Beside a metal-cutting saw hangs a small sheet-steel tray that catches drips and returns them to the saw's deck. Two of these parts under the tray hang it on the deck's rim. Datum: the top of the rim, at its outer face.
- The rim is an upright plate 3.04 mm thick. Inside it, the deck lies 27 mm below its top.
- The tray's flat underside passes 3 mm above the datum and rises outward at 7°. It starts 8 mm inside the datum and ends 186 mm outside.
- The tray may hold 3 kg of chips and coolant, centred 90 mm out: 15 N for each part.
- Loaded, it must still fall at least 5° toward the deck.
- It is lifted off by hand, without tools.
- Always wet.
- 4,000 a year.

The hook is a flat plate standing on edge, with a slot that drops over the rim. On edge, 3.04 mm of S235 is very stiff in the direction of the load, and a laser cuts the outline complete. The sloping top edge, 56 mm long, sets the tray's 7° and is where the tray is welded on.

The slot is 3.64 mm wide, which leaves 0.6 mm of play, so the tray lifts off even with paint on both parts. That play also lets the tray sag. Over the slot's depth of 22 mm it amounts to 1.6°, and 5.4° of fall remain. A slot half as deep would lose 3° and fail the 5° asked for.

The depth also keeps the forces small: 15 N x 90 mm / 22 mm = 61 N on the rim. The inner leg ends 5 mm above the deck, so the hook hangs on the rim and does not stand on its tip.

CAD program (CadQuery, mm):

```python
"""Drip hook."""

from math import radians, tan
import cadquery as cq

SHEET_THICK = 3.04
DRIP_TILT = 7

rise = tan(radians(DRIP_TILT))
hook = (
    cq.Workplane("YZ")
    .polyline([(8, -22), (8, 3 - 8 * rise), (-48, 3 + 48 * rise), (-48, -18), (0, -22)])
    .close()
    .extrude(SHEET_THICK / 2, both=True)
)

# its slot drops over the base's rim
slot = cq.Workplane("XY", origin=(0, 0, -22)).box(
    10, SHEET_THICK + 0.6, 22, centered=(True, False, False)
)
hook = hook.cut(slot)

result = hook
```
